This piece forms the front, bottom and back of a lift-out shopping bag for a toy trolley, carrying 2 kg; 10,000 a year. With y backwards and z up from the floor, it hangs from two rods, 12 mm thick at most, at (−75, 332) and (50, 344), between trolley sides 220 mm apart, wooden walls at y −87 and 69 and a board at z 167. A separate side piece closes each end, the child lifts the bag by putting fingers through it and round the rods, and the sewing room can bind edges with 12 mm tape, covering 5 mm of each face, but can't fold cloth across a fold.

One strip of 0.5 mm cotton canvas does all three faces, so no seam runs across the bottom. It is cut on a die 216 mm wide, which leaves room for tape and side pieces between the trolley's sides. Its underside hangs at z 172, 5 mm above the board.

Each end wraps its rod as a sleeve and is stitched to the wall about 14 mm below the rod's axis. The tail then runs 45 mm further down inside the wall, so the cloth is double where the fingers pull.

The hand slot goes through both layers, 33 mm below the rod. It finishes at 60 x 28 mm, with round corners that tape can follow. Its binding ends 52 mm below the rod and the tail's own begins at about 54, so the tapes don't pile up. Binding the strip's edge while it is flat avoids any hem across a fold.

The part in OpenSCAD (millimetres):

```openscad
// Bag. One strip from sleeve to sleeve. Each tail lies behind its wall, and the hand slot goes through both.

$fn = 96;

RODS = [[-75, 332], [50, 344]];
BELLY_D = 12;
CLOTH = 0.5;  // canvas of 250 g/m2, drawn taut and without wrinkles
FOLD_R = CLOTH;
BAG_W = 216;  // as cut
BAG_Z = 172;  // underside
BAG_R = FOLD_R + 2 * CLOTH;  // inside radius of the boxed bottom
SEAM_GAP = 0.05;
LOOP_R = BELLY_D / 2 + SEAM_GAP;  // the sleeve round a rod
LOOP_ANGLE = 24;
NECK_R = 3;
TAIL_L = 45;  // from there down past the slot, as its facing
SLOT_W = 60;
SLOT_H = 28;
SLOT_R = 4;
SLOT_DROP = 33;  // from the rod to the slot's middle
WALL_OFFSET = 2.5 * CLOTH + SEAM_GAP;  // from under a rod to the wall's outside; two bindings and a gusset part wall and tail
WALL_Y = [RODS[0][0] - WALL_OFFSET, RODS[1][0] + WALL_OFFSET];

// The cloth's centre line from the front sleeve's tail: its first station, and steps of [straight, turn, inside radius].
function bag_path() =
    let (
        a = LOOP_ANGLE,
        loop = LOOP_R + CLOTH / 2,
        neck = NECK_R + CLOTH / 2,
        apart = WALL_OFFSET - CLOTH / 2,
        slant = (loop * cos(a) - apart - neck * (1 - cos(a))) / sin(a),
        drop = (loop + neck) * sin(a) + slant * cos(a),
        front = RODS[0][1] - drop - (BAG_Z + CLOTH + BAG_R),
        rear = RODS[1][1] - drop - (BAG_Z + CLOTH + BAG_R),
        bottom = WALL_Y[1] - WALL_Y[0] - 2 * (CLOTH + BAG_R),
        sleeve = [[slant, 180 + 2 * a, LOOP_R], [slant, -a, NECK_R]]
    )
    [
        [RODS[0][0] + apart, RODS[0][1] - drop - TAIL_L, 90],
        concat(
            [[TAIL_L, -a, NECK_R]], sleeve,
            [[front, 90, BAG_R], [bottom, 90, BAG_R], [rear, -a, NECK_R]], sleeve,
            [[TAIL_L, 0, 0]]
        )
    ];

// The point at an offset to the left of a station [x, y, heading] on the centre line.
function beside(station, offset) =
    [station[0] - offset * sin(station[2]), station[1] + offset * cos(station[2])];

// The station at the end of a straight.
function ahead(station, straight) =
    [station[0] + straight * cos(station[2]), station[1] + straight * sin(station[2]), station[2]];

// The station at the end of a turn.
function around(station, turn, radius) =
    let (
        r = sign(turn) * (radius + CLOTH / 2),
        h = station[2],
        t = h + turn
    )
    [station[0] + r * (sin(t) - sin(h)), station[1] - r * (cos(t) - cos(h)), t];

// All stations along such steps, with each turn as a list of points.
function stations(start, steps, i = 0) =
    i == len(steps) ? [start] :
    let (
        turn = steps[i][1],
        radius = steps[i][2],
        bend = ahead(start, steps[i][0]),
        n = ceil(abs(turn) * $fn / 360)
    )
    concat(
        [start],
        [for (k = [0 : 1 : n - 1]) around(bend, turn * k / n, radius)],
        stations(around(bend, turn, radius), steps, i + 1)
    );

// The section of a cloth that follows such steps.
module folded(start, steps) {
    line = stations(start, steps);

    // up one face of the cloth, across its end, and back along the other face
    polygon(concat(
        [for (s = line) beside(s, CLOTH / 2)],
        [for (i = [len(line) - 1 : -1 : 0]) beside(line[i], -CLOTH / 2)]
    ));
}

// The cutter of a finished hand slot, grown all round.
module slot(grown) {
    rotate([90, 0, 0])
        linear_extrude(height = 4 * WALL_OFFSET, center = true)
            offset(r = SLOT_R + grown)
                square([SLOT_W - 2 * SLOT_R, SLOT_H - 2 * SLOT_R], center = true);
}

module bag() {
    path = bag_path();
    difference() {
        rotate([90, 0, 90])
            linear_extrude(height = BAG_W, center = true)
                folded(path[0], path[1]);
        for (rod = RODS)
            translate([0, rod[0], rod[1] - SLOT_DROP])
                slot(CLOTH);
    }
}

bag();
```
